This is the back wall of a mains-powered laboratory cabinet. It lets cooling air through and carries the fan and the mains inlet. Positions: x from the cabinet's left side, y from the front of its body, z from the bench.
- Outer face at y 305. It meets the base at z 22, the roof at z 645 and side panels at x 5 and 455.
- M4 screws at y 288: base x 90 and 370, roof x 40 and 420, each side z 60, 365 and 615.
- A shelf bears on the inner face at y 303, with M4 nuts at z 283, x 60 and 400.
- 80 mm fan inside at x 340, z 575, with 4.8 mm screws on a 71.5 mm square.
- Snap-in inlet at x 300, z 400: opening 27.5 x 32 mm, edge 2 mm thick.
- Heat comes from a supply and relays just above the shelf, and from a pump below it.
- Fingers must not reach the fan or live parts.
- One earth stud, one cable tie. Yearly need: 500.

Air has to pass and fingers must not, so every air opening is a slot 4 mm wide. Nine slots, up to 76 mm long, form the fan's guard directly in the sheet, with 4 mm bars between them. No separate grille is needed.

Three groups of six 70 mm slots admit air: two just above the shelf, near the supply and relays, and one below it. Together they open 18 x 277 = 5000 mm², against about 2200 mm² in the guard, so they don't choke the fan.

The panel is 2 mm 5052 aluminium, laser-cut and folded. That thickness suits the inlet's snaps and the sheet conducts to the earth stud. All four edges fold forward 26 mm, which gives base, roof and sides a face to screw to. The screw row at y 288 lies 9 mm from the flange's edge and clear of the bend.

Ten 5.4 mm holes take clinch nuts, as the sheet is too thin for M4 threads.

CAD program (build123d, mm):

```python
"""Rear panel."""

from build123d import *

LEFT, RIGHT, FRONT, BACK, DOWN, UP = (-1, 0, 0), (1, 0, 0), (0, -1, 0), (0, 1, 0), (0, 0, -1), (0, 0, 1)
CUT = Mode.SUBTRACT
WIDTH = 460
REAR = 305
FLOOR = 20
WALL = 5
SHEET = 2
LIP = 26
BULKHEAD_Y, SHELF_Z = 55, 300
X0, X1, Z0, Z1 = WALL, WIDTH - WALL, FLOOR + SHEET, 645
EARTHS = [  # studs: piece, place, way, ring terminals. The first takes the mains earth alone; the second bonds the panels, the last the loads
    ("Shelf", (245, 250, SHELF_Z), UP, 1), ("Shelf", (270, 200, SHELF_Z - SHEET), DOWN, 4), ("Base", (300, 200, Z0), UP, 1),
    ("Rear panel", (320, REAR - SHEET, 200), FRONT, 1), ("Service panel", (X0, 240, 190), RIGHT, 1), ("Lid", (X1, 220, 210), LEFT, 1),
    ("Shelf", (275, 235, SHELF_Z), UP, 3)]
FAN_AT = (340, 575)
FAN_PITCH = 71.5
INLET_AT = (300, 400)
TIES = {  # bars for cable ties: piece, place, side that the wires lie on, their way
    **{name: ("Shelf", (x, y, SHELF_Z), UP, along) for name, x, y, along in (
        ("mains", 302, 175, BACK), ("switched", 302, 125, BACK), ("relays", 205, 286, RIGHT), ("heater", 140, 74, RIGHT))},
    **{name: ("Bulkhead", (x, BULKHEAD_Y + SHEET, z), BACK, UP) for name, x, z in (
        ("gas", 110, 490), ("stirrer", 160, 400), ("pumps", 215, 390), ("screen", 260, 460))},
    "tower": ("Bulkhead", (400, BULKHEAD_Y, 335), FRONT, UP), "fan": ("Rear panel", (250, REAR - SHEET, 460), FRONT, UP),
}
POST_AT = (416, -110)
SADDLE_L = 130
PANEL_FIXINGS = [
    *[("Base", inner, DOWN, (x, y, Z0)) for inner, y in (("Bulkhead", 80), ("Rear panel", 288)) for x in (90, 370)],
    *[("Bulkhead", "Shelf", FRONT, (x, BULKHEAD_Y + SHEET, SHELF_Z - 17)) for x in (60, 400)],
    *[("Rear panel", "Shelf", BACK, (x, REAR - SHEET, SHELF_Z - 17)) for x in (60, 400)],
    *[(outer, inner, way, (x, y, z)) for outer, way, x in (("Service panel", LEFT, X0), ("Lid", RIGHT, X1))
      for inner, y, heights in (("Bulkhead", 93, (60, 365, 615)), ("Rear panel", 288, (60, 365, 615)), ("Base", 190, (37,)))
      for z in heights],
    *[("Roof", inner, UP, (x, y, Z1)) for inner, y in (("Bulkhead", 93), ("Rear panel", 288)) for x in (40, WIDTH - 40)],
]
COVER_FIXINGS = [
    *[(outer, "Bulkhead", way, (x, 70, z)) for outer, heights in (("Front cover", (60, 470)), ("Hood", (530, 615)))
      for way, x in ((LEFT, X0), (RIGHT, X1)) for z in heights],
    ("Front cover", "Base", RIGHT, (X1, -200, 37)),
    *[("Front cover", "Saddle", RIGHT, (X1, POST_AT[1] + s * (SADDLE_L / 2 - 15), 470)) for s in (-1, 1)],
]
FIXINGS = PANEL_FIXINGS + COVER_FIXINGS


def seat(point, way=UP, x=None):
    """A place whose z axis points the given way."""
    return Plane(point, x or (BACK if way[0] else RIGHT), way).location


def block(x0, x1, y0, y1, z0, z1, mode=Mode.ADD):
    with Locations((x0, y0, z0)):
        Box(x1 - x0, y1 - y0, z1 - z0, align=Align.MIN, mode=mode)


def barrel(d, low, high, at=((0, 0),), mode=Mode.ADD):
    with Locations(*at), Locations((0, 0, (low + high) / 2)):
        Cylinder(d / 2, high - low, mode=mode)


def bore(d, low, high, at=((0, 0),)):
    barrel(d, low, high, at, CUT)


def flange(start, end, out, up, height, t=SHEET):
    """A right-angled bend, one thickness in radius, on the edge start-end of a sheet's outer face."""
    with BuildSketch(Plane(start, out, Vector(out).cross(Vector(up)))) as section:
        with Locations((0, 2 * t)):
            Circle(2 * t)
            Circle(t, mode=CUT)
        Rectangle(2 * t, 2 * t, align=Align.MIN, mode=Mode.INTERSECT)
        with Locations((t, 2 * t)):
            Rectangle(t, height - 2 * t, align=Align.MIN)
    run = Vector(end) - Vector(start)
    extrude(section.sketch, run.length, dir=run.normalized())


def fixing_holes(name, clearance=5):
    for column, d in ((0, clearance), (1, 5.4)):  # M4 screw; shank of an M4 clinch nut
        if places := [seat(f[3], f[2]) for f in FIXINGS if f[column] == name]:
            bore(d, -WALL - 1, WALL + 1, places)
    if studs := [seat(at, way) for piece, at, way, _ in EARTHS if piece == name]:
        bore(4, -SHEET, 0, studs)


def slots(places, length, width):
    """Slots with round ends through a sheet."""
    with BuildSketch(*places) as sketch:
        SlotOverall(length, width)
    extrude(sketch.sketch, SHEET + 1, both=True, mode=CUT)


FAN = seat((FAN_AT[0], REAR - SHEET, FAN_AT[1]), FRONT)
FAN_HOLES = GridLocations(FAN_PITCH, FAN_PITCH, 2, 2).locations
INLET = seat((INLET_AT[0], REAR, INLET_AT[1]), BACK, LEFT)


def upright(y, way, lip):
    """A wall across the cabinet with four flanges that point the given way."""
    x0, x1, z0, z1 = X0 + 2 * SHEET, X1 - 2 * SHEET, Z0 + 2 * SHEET, Z1 - 2 * SHEET
    block(x0, x1, *sorted((y, y + way[1] * SHEET)), z0, z1)
    for x, out in ((x0, LEFT), (x1, RIGHT)):
        flange((x, y, z0 + 5), (x, y, z1 - 5), out, way, lip)
    for z, out in ((z0, DOWN), (z1, UP)):
        flange((x0 + 5, y, z), (x1 - 5, y, z), out, way, lip)


def tie_bars(name):
    slots([seat(*place) * Pos(0, y) for piece, *place in TIES.values() if piece == name for y in (-4, 4)], 8, 3)


with BuildPart() as panel:
    upright(REAR, FRONT, LIP)
    for y in range(-32, 33, 8):  # fan guard
        slots([FAN * Pos(0, y)], 2 * round((38 ** 2 - y ** 2) ** 0.5), 4)
    slots([seat((x, REAR, z + 8 * k), BACK) for x, z in ((200, 330), (400, 340), (230, 200)) for k in range(6)], 70, 4)
    bore(5.2, -SHEET, 0, [FAN * p for p in FAN_HOLES])
    tie_bars("Rear panel")
    with BuildSketch(INLET):
        RectangleRounded(27.5, 32, 2)  # IEC 60320 C14 inlet with fuse
    extrude(amount=-SHEET, mode=CUT)
    fixing_holes("Rear panel")

result = panel.part
```
